Fourteen magnets turn round the stator of a small motor, and this ring holds them and closes their magnetic circuit. Make 8,000 a year.

Heights are from the motor's mounting face.

- The magnets lie from z = 6.5 to 13.5, with their backs on a 28.64 mm circle. They are bonded in and weigh 0.4 g each.
- Above them an aluminium bell has a spigot of 28.73 mm, from z = 13.5 to 15, and a rim 30.5 mm across at z = 15. The ring is pressed and bonded on it.
- The motor's fixed feet reach up to z = 3.5.
- Speed: 18,000 rpm with the propeller, 30,200 rpm without, on a full battery.
- Peak torque: 0.19 N m.

Closing a magnetic circuit calls for plain iron, so the ring is mild steel, turned from tube in one chucking, which keeps bore and end face true.

A bore of 28.7 mm serves both neighbours: it leaves 0.03 mm of glue behind the magnets and is 0.03 mm tight on the spigot. Outside it is flush with the bell's rim at 30.5 mm, a wall of 0.9 mm.

That wall is strong enough. At 18,000 rpm each magnet pulls with 0.0004 x 0.0135 x 1,885² = 19 N. Fourteen of them put 269 / 6.28 = 43 N of hoop tension on 8.6 mm², or 5 MPa. The ring's own mass adds 6 MPa. Without a propeller the total nearly triples, to 31 MPa.

The press fit loads the wall more than the speed does. On a rigid spigot it would put 210,000 x 0.03 / 28.7 = 220 MPa of hoop tension in the steel, which yields at 235 MPa. The aluminium spigot gives, so the ring sees less, and spin loosens the grip as it loads the wall.

Heat tightens it. In a motor 60 degrees warmer the aluminium outgrows the steel by 28.7 x 0.0000115 x 60 = 0.02 mm, which makes the fit 0.05 mm. The steel springs only 28.7 x 235 / 210,000 = 0.032 mm, so on a rigid spigot it would yield. It would not break: it would stay 0.018 mm wider, and once cold still be 0.012 mm tight, besides the bond.

It is 9.5 mm high: 1.5 mm for the spigot, the 7 mm of the magnets and 1 mm below them, which still clears the feet by 2 mm. A 0.3 mm chamfer leads the spigot in.

The part in build123d (millimetres):

```python
"""Rotor ring."""

from build123d import *

BELL_D, RING_BORE, RING_Z, RING_H = 30.5, 28.7, 5.5, 9.5
LEAD_IN = 0.3
RING_TOP = RING_Z + RING_H


def revolved(profile, mode=Mode.ADD):
    """Turns a profile of (radius, z) about z, into the piece being built."""
    with BuildSketch(Plane.XZ, mode=Mode.PRIVATE) as section:
        Polygon(*profile, align=None)
    revolve(section.sketch, Axis.Z, mode=mode)


inner, outer, c = RING_BORE / 2, BELL_D / 2, LEAD_IN
with BuildPart() as ring:
    revolved([(inner, RING_Z), (outer - c, RING_Z), (outer, RING_Z + c), (outer, RING_TOP), (inner + c, RING_TOP), (inner, RING_TOP - c)])

result = ring.part
```
